- This part lies inside a prosthetic socket, on its flat 7 mm floor, and holds the socket to the leg below.
- Four M6 screws come up through the floor on a 36 mm square about the centre. They stand 8 mm above the floor's inner face.
- Spacers round the screws carry their preload to this part's underside, on rings 9.5 mm across.
- Worst load: a 2,000 N forefoot load 98 mm ahead of the centre. The flange below tips on its front edge, 24 mm ahead, and each rear screw pulls with about 1.7 kN.
- A soft pad and the limb rest on top, so the upper face must be flat.
- Suction holds the socket on the limb, so no air may come in by the screw holes.
- Room: a round recess 62.6 mm across, and 9 mm of height under the pad.
- Sweat; every gram is carried on the limb. Five a year.

Four strong threads and a flat top call for a metal disc. At five a year I turn it from 6061-T6 and tap the holes in a jig.

The disc is 62 mm across and 9 mm thick. The screws engage 8 mm of thread, 1.3 times their diameter, which suits aluminium. The threads run right through, so a screw cannot bottom before it clamps. Open threads would let air into the socket, so the disc is bedded in sealant on the floor and the pad is glued over the holes.

The middle carries no screw, so the underside is hollowed 40 mm across and 6.5 mm deep. That removes about 22 g and leaves a 2.5 mm web under the pad. The remaining ring is 11 mm wide, with about 2.5 mm of metal on either side of each thread. The rim has 0.5 mm chamfers.

CAD program (CadQuery, mm):

```python
"""Socket anchor."""

import cadquery as cq

LEAD_IN = 0.5
FOUR_HOLE = 36  # standard four-hole face: M6 on a 36 square
ANCHOR_D = 62
ANCHOR_T = 9
ANCHOR_HOLLOW_D = 40
ANCHOR_HOLLOW_H = 6.5

anchor = (
    cq.Workplane("XY")
    .circle(ANCHOR_D / 2)
    .extrude(ANCHOR_T)
    .faces("<Z or >Z")
    .edges()
    .chamfer(LEAD_IN)
    .faces("<Z")
    .workplane()
    .hole(ANCHOR_HOLLOW_D, ANCHOR_HOLLOW_H)
    .faces(">Z")
    .workplane()
    .rect(FOUR_HOLE, FOUR_HOLE, forConstruction=True)
    .vertices()
    .hole(6)
)

result = anchor
```
